Needed: 200,000 a year of the lower half of a toy quadcopter's folding arm. Datum: pivot axis, x toward the motor, z up from the ground.

- Meets the upper half at z 46: hub radius 7.6, sides narrowing to y ±6.3 at x 42, flat heel at x −5 on the −y side, round pod of 22 mm at x 49.
- Turns on a 7 mm post and stands on its shoulder at z 43.75; the sill of the body's mouth, over which it swings, is at z 43.4.
- Screws, 1.7 mm with 3.7 mm head room, from below at (28, 1) and (49, 0). The upper half's boss for the first ends at z 46.5.
- Leg: passes down through the pod at x 51.4 to 58, y ±5.2, corners cut; its flange rests at z 45.7. Hard landings push it up, against ribs of the upper half at z 47, and sideways.
- Detent plunger and spring, underside z 47.5, x 5 to 23, need support.
- Wire sleeve, 1.9 mm wide, on the floor at y −4, x 28 to 34.
- Continue the guard lug (neck 2.4, head 5.4 x 2.2, end x 63.4) down to z 44.2.

Closing the arm is the small task; the cover must also be its lower bearing and hold the leg. One ABS moulding with a 1.2 mm wall does all three.

The bearing is a 7.2 mm bore in a boss around the post, 1.8 mm long, of which 0.3 mm is lead-in and 1.5 mm bears. The hub's underside, drawn at z 43.8, sinks 0.05 mm onto the shoulder, and the arm then clears the sill by 0.35 mm.

A rib 1.2 mm wide stands up to z 47.4, 0.1 mm under the plunger, so plunger and spring cannot drop out of line.

The leg passes through a collar that runs from the pod's bottom at z 43 up to z 45.7. It fits with 0.08 mm play at the top, so sideways knocks go into the collar and not only into the screw. The leg's flange rests on its top.

Both screw heads sink 1.7 mm into wells. The pod's lower edge is rounded to 1.9 mm.

The part in CadQuery (millimetres):

```python
"""Arm cover CCW."""

import math
import cadquery as cq

WALL, STOUT = 1, 1.2  # what is left over each screw head, and the wall and rib of this cover
DRAFT = 1
PIN_DRAFT = 0.6  # bosses
FIT = 0.2
LEAD_IN = 0.3
MEDIUM = (1.7, 5, 1.3, 1.9, 3.7, 3.7)
HEEL = 5
POST_D = 7
ARM = 49
ARM_BOTTOM = 43.8
ARM_SPLIT = 46
HUB_R = 7.6
WRIST = 6.3
POD_D = 22
POD_BOTTOM = 43
POD_R = 1.9
LUG, LUG_HEAD, LUG_NECK, LUG_Z = (3.4, 5.4), 2.2, 2.4, (44.2, 52.5)
COVER_SCREW, HEAD_SINK = (28, -1), 1.7
LEG_TOP = (2.4, 9, 5.2)
LEG_CORNER = 1.8
LEG_Z = 45.7
PLUNGER = (3.6, 3.6)
PLUNGER_Z = 49.3
SPRING_END = 23.5


def tan(degrees):
    return math.tan(math.radians(degrees))


def pin(x, y, start, end, d, draft=PIN_DRAFT):
    """A round boss or core pin, d across where it starts."""
    height = abs(end - start)
    cone = cq.Solid.makeCone(
        d / 2, d / 2 - height * tan(draft), height, cq.Vector(x, y, start), cq.Vector(0, 0, end - start)
    )
    return cq.Workplane(obj=cone)


def boss(x, y, root, tip, d):
    """A drafted boss, d across at its tip."""
    return pin(x, y, root, tip, d + 2 * abs(tip - root) * tan(PIN_DRAFT))


def hole(x, y, start, end, d):
    """A straight round core."""
    return cq.Workplane("XY", origin=(x, y, start)).circle(d / 2).extrude(end - start)


def arm_plan(z, t=0, lean=0):
    """Hub, heel and beam, drawn in by the wall t and by the lean of the draft."""
    r, heel, end = HUB_R - t - lean, t + lean - HEEL, ARM - 7
    wrist = WRIST - t - lean
    slope = (HUB_R + 0.2 - WRIST) / (end + HEEL - t)
    return (
        cq.Workplane("XY", origin=(0, 0, z))
        .moveTo(0, -r)
        .lineTo(end, -wrist)
        .lineTo(end, wrist)
        .lineTo(heel, r + 0.2 - slope * lean)
        .lineTo(heel, math.sqrt(r * r - heel * heel))
        .threePointArc((-r, 0), (0, -r))
        .close()
        .val()
    )


def make_lug():
    """A barrel on a neck, onto which a blade guard slides."""
    end = ARM + POD_D / 2 + LUG[0]
    height = ARM_SPLIT - LUG_Z[0]
    lean = height * tan(6)
    middle = end - LUG_HEAD / 2
    root = end - LUG[0] - 1.5
    length = middle - root
    neck = (
        cq.Workplane("XY", origin=((root + middle) / 2, 0, ARM_SPLIT))
        .rect(length, LUG_NECK)
        .workplane(offset=-height)
        .rect(length - 2 * lean, LUG_NECK - 2 * lean)
        .loft(ruled=True)
    )
    top = cq.Sketch().rect(LUG_HEAD, LUG[1]).vertices().fillet(1)
    bottom = cq.Sketch().rect(LUG_HEAD - 2 * lean, LUG[1] - 2 * lean).vertices().fillet(1 - lean)
    head = (
        cq.Workplane("XY", origin=(middle, 0, ARM_SPLIT))
        .placeSketch(top, bottom.moved(cq.Location(cq.Vector(0, 0, -height))))
        .loft(ruled=True)
    )
    return neck.union(head)


def cover_form(t=0):
    pod = pin(ARM, 0, ARM_SPLIT + t, POD_BOTTOM + t, POD_D - 2 * t, 2).faces("<Z").edges().fillet(POD_R - t)
    lean = (ARM_SPLIT - ARM_BOTTOM) * tan(6)
    arm = cq.Solid.makeLoft([arm_plan(ARM_SPLIT + t, t), arm_plan(ARM_BOTTOM + t, t, lean)], True)
    return pod.union(cq.Workplane(obj=arm))


def leg(start, end, margin):
    """The leg's section with a margin around it, from one height to another."""
    inner, outer, half = LEG_TOP
    c = LEG_CORNER
    points = [
        (inner, 0.7 * c - half),
        (inner + 0.7 * c, -half),
        (outer - c, -half),
        (outer, c - half),
        (outer, half - c),
        (outer - c, half),
        (inner + 0.7 * c, half),
        (inner, half - 0.7 * c),
    ]
    return (
        cq.Workplane("XY", origin=(ARM, 0, start))
        .polyline(points)
        .close()
        .offset2D(margin, "intersection")
        .extrude(end - start)
    )


def cover_wells():
    return [(*COVER_SCREW, ARM_BOTTOM), (ARM, 0, POD_BOTTOM)]


def make_arm_cover_cw():
    cover = cover_form().union(make_lug()).cut(cover_form(STOUT))

    # the lower bearing, the plunger's floor and the leg's collar
    floor = ARM_BOTTOM + WALL / 2
    cover = cover.union(boss(0, 0, floor, ARM_SPLIT - 0.4, POST_D + FIT + 2.1))
    rib = (
        cq.Workplane("XY", origin=(SPRING_END / 2 + 2.2, 0, floor))
        .rect(SPRING_END - 5.5, STOUT)
        .extrude(PLUNGER_Z - PLUNGER[1] / 2 - 0.1 - floor, taper=DRAFT)
    )
    cover = cover.union(rib)
    cover = cover.union(leg(POD_BOTTOM + WALL / 2, LEG_Z, 1.2).intersect(cover_form(WALL / 2)))

    for x, y, z in cover_wells():
        cover = cover.union(boss(x, y, z + WALL / 2, z + HEAD_SINK + WALL, MEDIUM[4] + 2))
    for x, y, z in cover_wells():
        cover = cover.cut(hole(x, y, z - 1, z + HEAD_SINK, MEDIUM[4]))
        cover = cover.cut(hole(x, y, z, z + 4, MEDIUM[3]))
    cover = cover.cut(leg(POD_BOTTOM - 1, LEG_Z + 0.01, 0.08))

    # the post's bore, with a lead-in at its mouth
    d = POST_D + FIT
    lead_in = pin(0, 0, ARM_BOTTOM - 0.05, ARM_BOTTOM + LEAD_IN + 0.1, d + 2 * LEAD_IN + 0.1, 45)
    return cover.cut(hole(0, 0, ARM_BOTTOM, ARM_SPLIT + 1, d).union(lead_in))


result = make_arm_cover_cw().mirror("XZ")
```
